- Turns an AGV motor's drive through 90 degrees, at 5.14:1. All distances run from the point where the two axes cross, along the wheel's own axis.
- Mate: 7-tooth spiral bevel pinion, module 1.7 at the large end, left-hand, 35 degree spiral, 20 degree pressure angle, 8 mm face, profile shift +0.4.
- Shaft: 15.025 mm seat with a shoulder at 12. A spacer bears on the wheel 16 mm from that shoulder, past the crossing point. Key 5 wide, 12 long, centred 9 from the shoulder.
- A gear hub of radius 16.5 turns on a parallel axis 48.53 away.
- Peak 8 N m at up to 583 rpm, both directions, in fluid grease.
- The shop has no bevel gear generator. It needs 500 a year.

Seven pinion teeth and 5.14:1 give 36 teeth and a 61.2 mm pitch circle. The tips reach radius 30.7, so the neighbouring hub is cleared by 1.3 mm.

Without a generator, the spiral teeth are milled with a 1 mm ball. It can't reach a full-depth root, so the working depth is 2.1 mm at the small end and 2.3 at the large. The flanks are eased by 0.015 mm toward their ends and tips, to keep contact off the edges. After case hardening the wheel is lapped with its pinion, and the two stay together.

The material is 16MnCr5. At 8 N m the teeth carry about 300 N. Between teeth and hub the disc thins to a 4 mm web, and that hollow gives the cutter room to run out. The hub is 26 mm across and 16 long, with 2.9 mm left at the keyway's corners. Its bore is ground for a press fit.

CAD program (CadQuery, mm):

```python
"""Bevel wheel."""

import math
import cadquery as cq

LEAD_IN = 0.5
KEYWAY = {2: (1.2, 1), 5: (3, 2.3), 6: (3.5, 2.8)}  # DIN 6885 by width: depth in shaft, in hub
PRESSURE_ANGLE = 20
GEAR_Z = 14
PINION_W = 13
BEVEL_MODULE, BEVEL_PINION_TEETH, BEVEL_WHEEL_TEETH, BEVEL_FACE, SPIRAL = 1.7, 7, 36, 8, 35  # milled with a ball where a gear works generates them
BEVEL_CONE = BEVEL_MODULE / 2 * math.hypot(BEVEL_PINION_TEETH, BEVEL_WHEEL_TEETH)  # apex to the teeth's large end
BEVEL_DEPTH = (2.1, 2.3)  # working depth at the small and the large end: on average a tenth under full depth, as far as the ball reaches
BEVEL_BACKLASH, BEVEL_SHIFT, BEVEL_CROWN = 0.06, 0.4, 0.015  # off each gear's teeth; profile shift; off the wheel's flanks at their ends and tips
BEVEL_WHEEL = (BEVEL_WHEEL_TEETH, -BEVEL_SHIFT, 1, BEVEL_CROWN, 0.5)
FRAME = 78
MOTOR_Z = FRAME / 2
BEVEL_BACK_Z, BEVEL_HUB_L, BEVEL_HUB_D, BEVEL_BORE, BEVEL_WEB = GEAR_Z + PINION_W, 16, 26, 15, 4
MID_KEY = (5, 12, BEVEL_BACK_Z + 9, BEVEL_BORE)


def keyway_reach(key):
    return key[3] / 2 + KEYWAY[key[0]][1]


def pitch_cone(gear):
    return math.asin(BEVEL_MODULE * gear[0] / 2 / BEVEL_CONE)


def working_depth(distance):
    return BEVEL_DEPTH[1] + (BEVEL_DEPTH[1] - BEVEL_DEPTH[0]) * (distance - BEVEL_CONE) / BEVEL_FACE


def addendum(gear, distance):
    return (1 + gear[1]) / 2 * working_depth(distance)


def tip_corner(gear, distance):
    """(radius, z) of the teeth's tips, at a distance along the pitch cone."""
    cone, lift = pitch_cone(gear), addendum(gear, distance)
    return distance * math.sin(cone) + lift * math.cos(cone), distance * math.cos(cone) - lift * math.sin(cone)


def bevel_profile(gear, distance, steps=6):
    """Half a tooth gap from the bottom up, as (angle from the axis, angle about it): the root, rounded across the spiral, and the flank, a spherical involute."""
    teeth, shift, _, crown, root_r = gear
    cone, squeeze, top = pitch_cone(gear), math.cos(math.radians(SPIRAL)), addendum(gear, distance)
    slope = math.tan(math.radians(PRESSURE_ANGLE))
    base = math.asin(math.sin(cone) * math.cos(math.atan(slope / squeeze)))
    tooth = (math.pi / 2 + 2 * shift * slope - BEVEL_BACKLASH / BEVEL_MODULE) / teeth
    tilt = lambda height: cone + math.atan(height / distance)
    radius = lambda height: distance * math.sin(tilt(height))

    def unrolled(angle):
        arc = math.acos(min(math.cos(angle) / math.cos(base), 1))
        return arc / math.sin(base) - math.atan(math.tan(arc) / math.sin(base))

    half = lambda height: math.pi / teeth - tooth - unrolled(cone) + unrolled(tilt(height)) + crown * (max(height, 0) / top) ** 2 / radius(height)
    low = max(top - working_depth(distance), distance * math.tan(base - cone))  # the flank runs as deep as the mate reaches
    flank = [(height, half(height)) for height in (low + (top + 0.15 - low) * (k / steps) ** 1.5 for k in range(steps + 1))]
    width, above = (half(height) * radius(height) * squeeze for height in (low, low + 0.02))
    lean = math.atan2(above - width, 0.02)
    root_r = min(root_r, width / math.cos(lean))
    floor = width - root_r * math.cos(lean)
    runs = [(floor + root_r * (math.pi / 2 - lean)) * k / 4 for k in range(4)]
    rounded = [(low + root_r * (math.sin(lean) - math.cos(a)), min(run, floor) + root_r * math.sin(a)) for run in runs for a in [max(run - floor, 0) / root_r]]
    root = [(height, across / squeeze / radius(height)) for height, across in rounded] + flank[:1]
    return [[(tilt(height), turn) for height, turn in part] for part in (root, flank)]


def spiral_turn(gear, distance):
    """How far the teeth have wound about the axis since the middle of the face, at a constant spiral angle."""
    return gear[2] * math.tan(math.radians(SPIRAL)) / math.sin(pitch_cone(gear)) * math.log(distance / (BEVEL_CONE - BEVEL_FACE / 2))


def bevel_point(gear, distance, tilt, half, side):
    """A point of the profile on one side of the gap toward +X, at a distance from the apex."""
    ease = gear[3] * (1 + 2 * (distance - BEVEL_CONE) / BEVEL_FACE) ** 2 / distance if half else 0
    turn = spiral_turn(gear, distance) + side * (half + ease)
    return cq.Vector(math.sin(tilt) * math.cos(turn), math.sin(tilt) * math.sin(turn), math.cos(tilt)) * distance


def bevel_gap(gear, sections=7, run_out=1.2):
    """One tooth gap, toward +X, running out past both ends of the teeth."""
    wires = []
    for k in range(sections):
        distance = BEVEL_CONE - BEVEL_FACE - run_out + (BEVEL_FACE + 2 * run_out) * k / (sections - 1)
        (root, flank), centre = bevel_profile(gear, distance), bevel_point(gear, distance, pitch_cone(gear), 0, 1)
        plane = cq.Plane(origin=centre, xDir=centre.cross(cq.Vector(0, 0, 1)), normal=centre)

        def flat(tilt, half, side):
            point = centre
            for _ in range(6):  # along the spiral until it meets the plane
                point = bevel_point(gear, point.Length, tilt, half, side)
                point = point * (distance**2 / point.dot(centre))
            return plane.toLocalCoords(point).toTuple()[:2]

        right, left = [[flat(*point, side) for point in flank] for side in (1, -1)]
        bottom = [flat(*point, -1) for point in root[:0:-1]] + [flat(*point, 1) for point in root]
        wires.append(
            cq.Workplane(plane)
            .spline(right)
            .lineTo(0, right[-1][1] + 1.5)
            .lineTo(*left[-1])
            .spline(left[::-1])
            .spline(bottom)
            .close()
            .val()
        )
    return cq.Solid.makeLoft(wires)


back, bore, hub, inner = MOTOR_Z - BEVEL_BACK_Z, BEVEL_BORE / 2, BEVEL_HUB_D / 2, BEVEL_CONE - BEVEL_FACE
tip, toe = [tip_corner(BEVEL_WHEEL, distance) for distance in (BEVEL_CONE, inner)]
web = back - BEVEL_WEB
front = back - BEVEL_HUB_L

# Half section (radius, z), turned about Z
wheel = (
    cq.Workplane("XZ")
    .moveTo(bore + 0.3, front)
    .lineTo(hub - LEAD_IN, front)
    .lineTo(hub, front + LEAD_IN)
    .lineTo(hub, web - 1)
    .tangentArcPoint((1, 1))
    .lineTo(toe[0] - 1, web)
    .tangentArcPoint((1, -1))
    .lineTo(*toe)
    .lineTo(*tip)
    .lineTo(tip[0], back - LEAD_IN)
    .lineTo(tip[0] - LEAD_IN, back)
    .lineTo(bore + LEAD_IN, back)
    .lineTo(bore, back - LEAD_IN)
    .lineTo(bore, front + 0.3)
    .close()
    .revolve(360, (0, 0, 0), (0, 1, 0))
)

gap = bevel_gap(BEVEL_WHEEL)
gaps = cq.Workplane("XY").newObject(
    [
        gap.moved(cq.Location((0, 0, 0), (0, 0, 1), (k + 0.5) * 360 / BEVEL_WHEEL_TEETH))
        for k in range(BEVEL_WHEEL_TEETH)
    ]
)
hub_keyway = cq.Workplane("XY").box(
    keyway_reach(MID_KEY), MID_KEY[0], 2 * BEVEL_HUB_L, centered=(False, True, True)
)

result = wheel.cut(gaps).cut(hub_keyway)
```
